Design the foot that carries a 0.7 kg camera head on a robot's tool face. z = 0 is that face, pointing up; the camera looks along −y.

The face is a Ø63 register, 6 mm high, on a Ø82 flange, and we want the register hidden. It has four M6 threads on Ø50 at 45° and every 90°, and a 6 mm pin on Ø50 at 90° that stands out 6 mm. A cable plug, Ø10, rises from the middle to z = 21, and its leads go on up into the head.

The head's tray has a slot 50.6 wide (x) and 18 deep (y), centred on the axis, from z = 20 to 60. Four M4 screws come through its back at x = ±19, z = 32 and 52. Below z = 20 you have a 92 mm wide arch to work in.

People will grab the head: allow 100 N at its top, z = 184, in any direction. A hundred a year, indoors.

Disc, skirt, tongue and cable way in one piece would take several set-ups to mill. Printed from PA12 powder it needs neither tooling nor supports.

The disc is Ø82 and 14 high. It stands on the tool face, and its skirt drops 5.7 mm round the register. That stops 0.3 mm short of the flange, so the screws clamp on the face alone. Plastic creeps under a screw's preload, so the M6 holes are Ø9 to take steel sleeves, with wider recesses above for their flanges. The pin has 0.3 mm of play.

A 50 × 18 tongue rises to z = 59 and fills the slot. An Ø11 way runs up through it for plug and leads, and four holes in its back take threaded inserts. The section through the lower inserts is the weakest: 100 N × 152 mm over 2,190 mm³ is 7 MPa, well under what PA12 bears. A 1.8 mm fillet eases the tongue's root.

The part in build123d (millimetres):

```python
"""Head foot. It stands on the tool face, and its skirt goes over the register."""

import math
from build123d import *

LEAD_IN = 0.5
TOOL_D = 82
ISO_PCD = 50
ISO_ANGLES = (45, 135, 225, 315)
ISO_PIN = 6
ISO_PIN_ANGLE = 180
ISO_REGISTER, ISO_REGISTER_H = 63, 6  # its h8 register, under the skirt of the head's foot
FOOT_SLEEVE, SLEEVE_FLANGE, SLEEVE_FLANGE_T = 9, 12.5, 1.5  # steel sleeves take the screws' preload, and their flanges hold the foot down
HEAD_FOOT_H, HEAD_FOOT_T, SKIRT_GAP, TONGUE_W, TONGUE_T, TONGUE_TOP, TONGUE_WAY = 14, 9, 0.3, 50, 18, 59, 11
TONGUE_SCREWS = [(x, z) for x in (-19, 19) for z in (32, 52)]
DOWN = (Align.CENTER, Align.CENTER, Align.MAX)


def polar(r, angle):
    return r * math.cos(math.radians(angle)), r * math.sin(math.radians(angle))


def circle_of(pcd, angles, z=0):
    return [Pos(*polar(pcd / 2, a), z) for a in angles]


def corners(profile):
    """(radius, z) of a turned profile, whose rows are (diameter, z) or (diameter, z, chamfer)."""
    points, out = [(row[0] / 2, row[1]) for row in profile], []
    for k, (here, row) in enumerate(zip(points, profile)):
        if len(row) == 2:
            out.append(here)
            continue
        for other in (points[k - 1], points[(k + 1) % len(points)]):
            part = row[2] / math.dist(here, other)
            out.append(tuple(a + (b - a) * part for a, b in zip(here, other)))
    return out


def section(profile):
    """The sketch of a turned profile, to revolve about z."""
    with BuildSketch(Plane.XZ) as sketch:
        with BuildLine():
            Polyline(*corners(profile), close=True)
        make_face()
    return sketch.sketch


def holes(places, d, depth):
    """Holes that go down each place's z."""
    with Locations(*places):
        Cylinder(d / 2, depth, align=DOWN, mode=Mode.SUBTRACT)


def back_of(x, y, z):
    return Pos(x, y, z) * Rot(-90, 0, 0)


recess, skirt = ISO_REGISTER + SKIRT_GAP, SKIRT_GAP - ISO_REGISTER_H
with BuildPart() as foot:
    revolve(section([(0, 0), (recess, 0), (recess, skirt, LEAD_IN), (TOOL_D, skirt, LEAD_IN), (TOOL_D, HEAD_FOOT_H, 4), (0, HEAD_FOOT_H)]))
    with BuildSketch():
        RectangleRounded(TONGUE_W, TONGUE_T, 2)
    extrude(amount=TONGUE_TOP)
    fillet(foot.faces().filter_by(Plane.XY).sort_by(Axis.Z)[-2].inner_wires()[0].edges(), 1.8)
    chamfer(foot.faces().sort_by(Axis.Z)[-1].edges(), 1)
    holes([Pos(0, 0, TONGUE_TOP)], TONGUE_WAY, TONGUE_TOP)
    holes(circle_of(ISO_PCD, ISO_ANGLES, HEAD_FOOT_H), FOOT_SLEEVE, HEAD_FOOT_H)
    holes(circle_of(ISO_PCD, ISO_ANGLES, HEAD_FOOT_H), SLEEVE_FLANGE + 0.7, HEAD_FOOT_H - HEAD_FOOT_T + SLEEVE_FLANGE_T)
    holes(circle_of(ISO_PCD, [ISO_PIN_ANGLE - 90], ISO_PIN + 0.3), ISO_PIN + 0.3, ISO_PIN + 0.3)
    holes([back_of(x, TONGUE_T / 2, z) for x, z in TONGUE_SCREWS], 5, 10)

result = foot.part
```
